The shin frame of a prosthetic knee holds the rocking brake unit above and the shin tube below. Positions are from the knee axis.
- Brake unit: 34 mm wide over its bush flanges, on a 7.97 mm pin, 47 mm long, 30 mm ahead and 34 mm below. It rocks 4 degrees, which lowers the axis by 2.2 mm.
- Yoke cheeks of 31 mm radius swing above the frame's sides.
- Adjuster plate: rests 66 mm below; two M3 screws from underneath, 12 mm before and behind the axis.
- Spring plug: M32 x 1.5, from 124 to 134 mm below.
- Two rods, 5 mm wide, with outer faces 20.4 mm out, reach down to 103.1 mm. Level with the adjuster plate's seat they swing to 7.7 mm behind the axis.
- Brake unit's stop: a TPU pad, 29 x 9 mm and 3 mm thick, set 2 mm deep into the front wall, 1 mm above the axis.
- Tube: 34 mm diameter, top end 135 mm below; removable, and must not turn under 35 Nm.
- Loads: 3.3 kN at the pin, up to 162 Nm of bending at the tube, every step.
- Jacket: EPDM rubber, moulded on the frame. Raised lands on the frame stand through it, flush, and carry the frame in the mould.
- Wet use. 1,000 a year.

At 1,000 a year a die forging beats milling this deep, thin-walled shape from solid. It is 7075, aged to T73 after forging, with 3 degrees of draft on the outside; the stress at the clamp rules out 6061-T6, as worked out below. The well, tube bore and clamp are milled, and so are the top edge and the foot, which have no draft.

The side walls stop about 35 mm below the axis, so the 31 mm cheeks still clear when the axis drops. Beside the pin the well narrows to 34.2 mm, which leaves walls about 6 mm thick. Half of 3.3 kN on 5.1 mm of seat is 41 MPa.

The rods' slot has rounded ends 25 mm wide. With the unit rocked and the knee bent about 40 degrees, the rods' outer corners would run 0.13 mm into ends of 23 mm. At 25 mm they clear by 0.9 mm fore and aft, and by 0.4 mm at the nearest point.

The tube sits in 33 mm of metal, the lowest 18 mm of which is a split clamp. One M5 screw at 6 Nm pulls about 6 kN, which holds some 96 Nm at a friction of 0.15. The 35 Nm need 2.2 kN of that, which leaves 3.8 kN to close the jaws. A 2 mm slit and a cross cut free the jaws. The cut ends in 8 mm holes, so that no sharp corner starts a crack, with 9 mm of metal beside and in front of the tube at their height. With 7 mm I estimate a stress range of 215 MPa there; 9 mm lowers it to 215 x 7/9, about 167 MPa. Loaded from zero at every step, 6061-T6 stands only about 150 MPa, and less when wet, so a frame of it would be expected to crack in use and let its wearer fall. 7075-T73 stands about 230 MPa. That too is less when wet, so the frame still needs a fatigue test.

The jacket's designer is asked to move its outside out by 2 mm on each side, from the lower end up to 135 mm below the axis, fading out at 122 mm. That keeps the rubber over the frame's sides as thick as it is. In front the jacket has room for the thicker metal.

The part in CadQuery (millimetres):

```python
"""Frame, forged in 7075-T73."""

import math
import cadquery as cq


class Bore:
    def __init__(self, at, along, d, depth, kind="drill", pitch=0):
        self.at, self.along, self.d, self.depth, self.kind, self.pitch = at, along, d, depth, kind, pitch


UP, DOWN, LATERAL, MEDIAL = (0, 0, 1), (0, 0, -1), (1, 0, 0), (-1, 0, 0)
SIDES = (1, -1)
DRILL_POINT = 0.3  # height of a 118 degree point, in diameters
REAM_RUN_OUT, TAP_RUN_OUT = 0.6, 2  # the last in pitches


def polar(r, angle, about=(0, 0)):
    return about[0] + r * math.cos(math.radians(angle)), about[1] + r * math.sin(math.radians(angle))


TUBE_D = 34
TUBE_SEAT_Z = -135
FRAME_END = -172
SHIN_ROWS = [(-172, -21, 28, 24, 2.4, 0), (-167, -24.5, 31, 26.5, 2.7, 0.03), (-150, -30, 31, 27.5, 3.3, 0.1), (-135, -36, 32, 28, 3.8, 0.12), (-122, -40, 23, 25, 4.2, 0.1),
             (-110, -44, 22, 25, 4.5, 0.08), (-83, -45.5, 22.8, 25, 5.5, 0.09), (-45, -49, 25, 25, 6, 0.08), (-10, -49, 25, 25, 6, 0.08), (10, -48, 25, 24.5, 6, 0.08), (22, -46, 25, 23.5, 6, 0.08)]
FRAME_ROWS = [(-172, -21, 29.5, 22.5, 2.4, 0), (-160, -24, 29.5, 25.3, 2.6, 0.12), (-150, -26, 29.5, 26, 2.8, 0.18), (-135, -29, 29, 26, 2.8, 0.15), (-122, -34, 20.5, 22.5, 3.2, 0.08),
              (-110, -39, 20, 22.5, 3.6, 0.08), (-100, -41.5, 20, 23.4, 4.2, 0.08), (-83, -44, 21, 23.5, 5.2, 0.09), (-45, -47.5, 23.5, 23.5, 6, 0.08), (-10, -47.5, 23.5, 23.5, 6, 0.08),
              (10, -46.5, 23.5, 23, 6, 0.08), (22, -44.5, 23.5, 22, 6, 0.08)]  # under the jacket, with 9 mm of metal beside and in front of the tube where the clamp's relief cut ends
FRAME_FOOT, FORGING_DRAFT, JACKET_DRAFT = -168, 3, 2
SHIN_LEVELS = [FRAME_END + 5.5 * k for k in range(36)]
LEDGE_Z = -66
FRAME_TOP = [(-55, 10), (-42, 10), (-33.5, -5.5, 20), (-28.5, -35.2, 31), (11, -35.2, 6), (14.5, -46, 9), (11.5, -58, 9), (16, LEDGE_Z, 6), (40, LEDGE_Z), (40, 40), (-55, 40)]
LONG_LAND = [(-45, 5, 1), (-45, -50, 200), (-41, -92, 40), (-24, -113, 25), (12, -121, 1), (8, -112.5, 4), (-20, -106, 18), (-34, -88, 35), (-37.5, -50, 200), (-38.5, -6, 8)]
NAME_LAND = [(-3.5, -36.5, 5), (-19, -102, 4), (-4.5, -104.5, 4), (11, -36.5, 6)]
PIVOT_LAND = [(-36.5, -13), (-34.3, -29), (-30, -36.5), (-6, -48), (-5, -44.5), (-28, -33.5), (-31.8, -27), (-34.5, -12.5)]
PIVOT, PIVOT_LAND_R, LAND_ROOT, LAND_TOP = (-30, -34), 4.8, 9, 26.5
FRONT_LAND, FRONT_LAND_Y = [(0, 7.5, 30), (15, 5.5, 5), (12.5, -9.5, 12), (0, -16.5, 9), (-12.5, -9.5, 12), (-15, 5.5, 5)], -42  # the shield on the front, (x, z)
REAR_LAND_R, REAR_LAND_Z, REAR_LAND_Y = 9, -86, 18
ROCKER_PIN_SEAT = 7.93
ROCKER_PIN_END = 23.2
NOSE_ROOM, ROD_ROOM, FRONT_WALL_Y, NOSE_ROOM_Z, POCKET_R = 17.1, 21.5, -42, -50, 8
WELL_HALF = [(NOSE_ROOM, -40, POCKET_R), (NOSE_ROOM, -20), (ROD_ROOM, -14, POCKET_R), (ROD_ROOM, 45)]
FRONT_POCKET, FRONT_POCKET_Z = [(NOSE_ROOM, -39, POCKET_R), (NOSE_ROOM, -17.5, POCKET_R)], -82  # lightening
ROD_SLOT_W, ROD_SWING_W, ROD_SLOT_Z, SPRING_ROOF_Z = 18, 25, -104, -72  # the rods go deepest with the knee bent and the rocker loaded
PLUG_THREAD, PLUG_PITCH = 32, 1.5
SLIT_W, RELIEF_Z, RELIEF_Y, CLAMP_SCREW, CLAMP_SEAT_X = 2, -149, 10, (22.5, -160), 7  # the clamp's screw is tightened to 6 Nm
RELIEF_HOLES = [Bore((s * 28, RELIEF_Y, RELIEF_Z), (-s, 0, 0), 8, 20, "flat") for s in SIDES]  # the relief cut ends in them, not in sharp corners; under the jacket
PLATE_SCREW_Y, STOP_Z = 12, 1
BUMPER_L = 29
BUMPER_W = 9
BUMPER_SEAT = 2
PIVOT_HOLE = Bore((-26, *PIVOT), LATERAL, ROCKER_PIN_SEAT, 26 + ROCKER_PIN_END - REAM_RUN_OUT, "flat")
PIVOT_PILOT = Bore((-26, *PIVOT), LATERAL, 7.8, 26 + ROCKER_PIN_END, "flat")
PIVOT_DRIFT_HOLE = Bore((26, *PIVOT), MEDIAL, 3, 4, "flat")  # to drive the pin out
TUBE_BORE = Bore((0, 0, FRAME_END), UP, TUBE_D + 0.05, TUBE_SEAT_Z - FRAME_END, "flat")
CLAMP_HEAD_HOLE = Bore((26, *CLAMP_SCREW), MEDIAL, 9, 26 - CLAMP_SEAT_X, "flat")
CLAMP_HOLES = [CLAMP_HEAD_HOLE, Bore((CLAMP_SEAT_X, *CLAMP_SCREW), MEDIAL, 5.5, CLAMP_SEAT_X, "flat"), Bore((0, *CLAMP_SCREW), MEDIAL, 5, 10.5, "tap", 0.8)]
SPRING_WELL = Bore((0, 0, FRAME_END), UP, PLUG_THREAD - PLUG_PITCH, SPRING_ROOF_Z - FRAME_END, "flat")
PLATE_SCREW_HOLES = [Bore((0, s * PLATE_SCREW_Y, LEDGE_Z), DOWN, 3.4, 7) for s in SIDES]
LIGHTENING = [Bore((s * 8.6, -27.5, FRONT_POCKET_Z), DOWN, 16, 26) for s in SIDES]
PLUG_TAP = Bore((0, 0, TUBE_SEAT_Z), UP, PLUG_THREAD, 14, "tap", PLUG_PITCH)


def outline(corners, plane="XY", origin=(0, 0, 0)):
    """A polygon; a third number at a corner rounds it."""
    face = cq.Face.makeFromWires(cq.Wire.makePolygon([cq.Vector(*c[:2]) for c in corners], close=True))
    for corner in corners:
        if len(corner) == 3:
            point = cq.Vector(*corner[:2])
            vertex = min(face.Vertices(), key=lambda v: (v.Center() - point).Length)
            face = face.fillet2D(corner[2], [vertex])
    sketch = cq.Workplane(plane, origin=origin)
    return sketch.newObject([face.outerWire().moved(sketch.plane.location)]).toPending()


def both_sides(half):
    return half + [(-c[0], *c[1:]) for c in reversed(half)]


def pilot(hole):
    """Diameter and depth of the drill that starts a hole."""
    if hole.kind == "tap":
        return hole.d - hole.pitch, hole.depth + TAP_RUN_OUT * hole.pitch
    return hole.d, hole.depth


def drill(body, *holes):
    for hole in holes:
        d, depth = pilot(hole)
        steps = [(d / 2, hole.depth), (d / 2, depth)] if depth > hole.depth else []
        point = 0 if hole.kind == "flat" else DRILL_POINT * d
        profile = [(0, 0), (hole.d / 2, 0), (hole.d / 2, hole.depth), *steps, (0, depth + point)]
        tool = cq.Workplane("XZ").polyline(profile).close().revolve(360, (0, 0), (0, 1))
        place = cq.Plane(origin=hole.at, normal=hole.along).location
        body = body.cut(cq.Workplane(obj=tool.val().moved(place)))
    return body


def between(rows, t):
    """The row at t, on smooth curves through the rows that never overshoot them."""
    rates = [[(v - u) / (b[0] - a[0]) for u, v in zip(a, b)] for a, b in zip(rows, rows[1:])]
    slopes = [rates[0], *([2 * p * q / (p + q) if p * q > 0 else 0 for p, q in zip(a, b)] for a, b in zip(rates, rates[1:])), rates[-1]]
    k = sum(row[0] <= t for row in rows[1:-1])
    h = rows[k + 1][0] - rows[k][0]
    s = (t - rows[k][0]) / h
    return [(1 + 2 * s) * (1 - s)**2 * a + s * (1 - s)**2 * h * p + s * s * (3 - 2 * s) * b + s * s * (s - 1) * h * q for a, b, p, q in zip(rows[k], rows[k + 1], slopes[k], slopes[k + 1])][1:]


def hoop(points):
    edge = cq.Edge.makeSpline([cq.Vector(*p) for p in points], periodic=True, parameters=list(range(len(points) + 1)))
    return cq.Wire.assembleEdges([edge])


def shin_ring(rows, z, draft):
    front, rear, half, fullness, narrowing = between(rows, z)
    points = []
    for k in range(40):
        c, s = polar(1, 9 * k + 90)
        r = (abs(c)**fullness + abs(s)**fullness)**(-1 / fullness)
        x = half * r * c * (1 - narrowing * min(r * s, 0)**2)
        points.append((x, (front + rear) / 2 + ((rear - front) / 2 - abs(x) * math.tan(math.radians(draft))) * r * s, z))
    return hoop(points)


def shin_form():
    return cq.Workplane(obj=cq.Solid.makeLoft([shin_ring(SHIN_ROWS, z, JACKET_DRAFT) for z in SHIN_LEVELS]))


def frame_form():
    return cq.Workplane(obj=cq.Solid.makeLoft([shin_ring(FRAME_ROWS, z, FORGING_DRAFT) for z in SHIN_LEVELS]))


def lands():
    height = LAND_TOP - LAND_ROOT
    spread = height * math.tan(math.radians(FORGING_DRAFT))
    raised = (
        cq.Workplane("YZ", origin=(LAND_TOP, *PIVOT))
        .circle(PIVOT_LAND_R)
        .workplane(offset=-height)
        .circle(PIVOT_LAND_R + spread)
        .loft(ruled=True)
    )
    for land in (LONG_LAND, NAME_LAND, PIVOT_LAND):
        top = outline(land, "YZ", (LAND_TOP, 0, 0)).val()
        root = top.offset2D(spread, "intersection")[0].moved(cq.Location(cq.Vector(-height, 0, 0)))
        raised = raised.union(cq.Workplane(obj=cq.Solid.makeLoft([top, root], True)))
    front = outline(FRONT_LAND, "XZ", (0, FRONT_LAND_Y, 0)).extrude(10)
    rear = cq.Workplane("XZ", origin=(0, REAR_LAND_Y, REAR_LAND_Z)).circle(REAR_LAND_R).extrude(-10)
    return raised.mirror("YZ", union=True).union(front).union(rear)


def frame_core():
    below = cq.Workplane(origin=(0, 0, FRAME_FOOT - 10)).box(100, 120, 10, centered=(True, True, False))
    return frame_form().cut(below).cut(outline(FRAME_TOP, "YZ", (-30, 0, 0)).extrude(60))


def frame_well():
    """The room for the rocker and the adjusters, open to the top and the rear."""
    well = outline(both_sides(WELL_HALF), "XY", (0, 0, LEDGE_Z)).extrude(120)
    nose = outline(both_sides([(NOSE_ROOM, NOSE_ROOM_Z, POCKET_R), (NOSE_ROOM, LEDGE_Z + 120)]), "XZ", (0, FRONT_WALL_Y, 0)).extrude(-20)
    return well.union(nose)


def frame_forged():
    return shin_form().intersect(lands()).union(frame_core())


def rod_slot():
    depth = LEDGE_Z - ROD_SLOT_Z
    swing = (
        cq.Workplane(origin=(0, 0, ROD_SLOT_Z))
        .pushPoints([(s * (ROD_ROOM - POCKET_R - 0.5), 0) for s in SIDES])
        .rect(2 * POCKET_R + 1, ROD_SWING_W)
        .extrude(depth)
        .edges("|Z")
        .fillet(POCKET_R)
    )
    return cq.Workplane(origin=(0, 0, ROD_SLOT_Z)).rect(2 * (ROD_ROOM - POCKET_R), ROD_SLOT_W).extrude(depth).union(swing)


frame = (
    frame_forged()
    .cut(frame_well())
    .cut(rod_slot())
    .cut(outline(both_sides(FRONT_POCKET), "XY", (0, 0, FRONT_POCKET_Z)).extrude(LEDGE_Z - FRONT_POCKET_Z))
    .cut(cq.Workplane("XZ", origin=(0, FRONT_WALL_Y - BUMPER_SEAT, STOP_Z)).slot2D(BUMPER_L, BUMPER_W).extrude(-BUMPER_SEAT))
)
frame = drill(frame, TUBE_BORE, PLUG_TAP, SPRING_WELL, PIVOT_PILOT, PIVOT_HOLE, PIVOT_DRIFT_HOLE, *CLAMP_HOLES, *RELIEF_HOLES, *PLATE_SCREW_HOLES, *LIGHTENING)

# the clamp's slit
frame = frame.cut(cq.Workplane(origin=(0, 0, RELIEF_Z - 30)).box(SLIT_W, 40, 30, centered=(True, False, False)))
# frees the clamp's jaws
frame = frame.cut(cq.Workplane(origin=(0, RELIEF_Y, RELIEF_Z)).box(60, 40, SLIT_W, centered=(True, False, True)))
# under the jacket the screw's seat is open to the rear, with no thin lip
frame = frame.cut(cq.Workplane(origin=(CLAMP_SEAT_X, *CLAMP_SCREW)).box(20, 20, CLAMP_HEAD_HOLE.d, centered=(False, False, True)))

result = frame
```
